Each arm of the toy quadcopter has a brushed motor, 8 mm in diameter, 16 mm long and 4.3 g, lying in two plastic cradle ribs that are open below. A screwed cover closes the arm beneath it. I need something between the cover and the motor that keeps the can seated in its cradle through vibration and hard landings, and takes up the moulding tolerances.

With the cover on, the can's lowest line is 1.45 mm above the floor of a pocket in the cover. The pocket measures 4.4 mm along the motor by 5.0 mm across, is 1.3 mm deep and has rounded corners. Cooling air passes both sides of the can and must not be blocked. The can gets warm. The part should stay in the cover when that is taken off. Four per craft, 800,000 a year.

A moulded rib would either rattle or push the motor out of line, since the gap varies with two mouldings and a bought can. A firm microcellular foam pad gives a steady push over that spread.

It is 2 mm thick in a gap of 1.45 mm, so the can presses it in by 0.55 mm, or 28 %. A gap 0.2 mm wider still leaves it squeezed by 0.35 mm. The other way there is less room: the pocket is 1.3 mm deep, so the can clears the cover's floor round it by only 0.15 mm, and in a tighter gap it would bear on hard plastic. The two mouldings and the can must together stay within that 0.15 mm.

In plan it is 4 x 4.6 mm with 0.8 mm corners. That leaves 0.2 mm all round in the pocket, so it drops in without curling, and it stays narrower than the can, so the air paths at the sides remain open. An adhesive back holds it in the cover. A plain rectangle nests closely on the sheet and is cut with a steel-rule die, which suits 800,000 cheap pieces.

The part in CadQuery (millimetres):

```python
"""Motor pad."""

import cadquery as cq

MOTOR_PAD = (4, 4.6, 2)
MOTOR_PAD_R = 0.8

result = (
    cq.Workplane("XY")
    .rect(*MOTOR_PAD[:2])
    .extrude(MOTOR_PAD[2])
    .edges("|Z")
    .fillet(MOTOR_PAD_R)
)
```
